A spring balancer on a robot arm pulls through a Ø45 rod, and a rod end with an M24 × 2 shank is screwed into the rod's tip. Two jobs fall to this part: lock that shank, and keep the springs captive when someone takes the screws out of the balancer's lid.

From the rod's tip outward, 28 mm of thread is free. The lid's nose, a flat ring from Ø54 to Ø70, stands 1.9 mm behind the tip when the springs are at their longest. If the lid comes loose with the lower arm upright, the springs push with about 7 kN. With the arm leaned fully forward the rod stands about 180 mm further out, and they push with about 19 kN. Stay within the nose's Ø72, because the arm swings close by. It sits outside the can, in dust and water, and is tightened by hand tools in a narrow space. 150 a year.

A standard M24 nut is 36 mm across its flats and would slip inside the nose's ring, so it couldn't hold the lid. A round nut can be as wide as the job needs. At Ø64 with a 1.5 mm chamfer it meets the nose from Ø54 to Ø61, about 630 mm², so 7 kN presses with 11 MPa.

It is 12 mm thick, six turns of M24 × 2, which is ample for 7 kN and uses less than half of the free thread. In normal work it stays at least 1.9 mm off the nose.

The nut catches the lid gently only with the lower arm upright, when the gap is about 3 mm and the lid's screws can let it down. With the arm leaned fully forward the lid would shoot out about 180 mm, driven by 19 kN at first, and the nut isn't sized for that blow. So the lid's designer is asked for a metal warning plate, 100 × 50 × 1 mm, on the lid's front face between the nose and the screws, held by four drive rivets in blind holes. It says: set the lower arm upright before taking these screws out. The balancer mustn't go into use without it. The nut needs no change for it.

There's little room for a wrench from the side. Four 6 mm holes on Ø46 take a pin spanner from the front instead, and the outline can stay round. It is turned from C45 bar, tapped, drilled and blackened.

The model, in CadQuery:

```python
"""Stop nut."""

import cadquery as cq

STOP_NUT = (64, 12)
diameter, length = STOP_NUT

result = (
    cq.Workplane("XY")
    .circle(diameter / 2)
    .extrude(length)
    .faces("<Z or >Z")
    .edges()
    .chamfer(1.5)
)

result = (
    result.faces(">Z")
    .workplane(origin=(0, 0, length))
    .hole(24)
    .faces(">Z")
    .workplane(origin=(0, 0, length))
    .polarArray(46 / 2, 45, 360, 4)
    .hole(6)
)
```
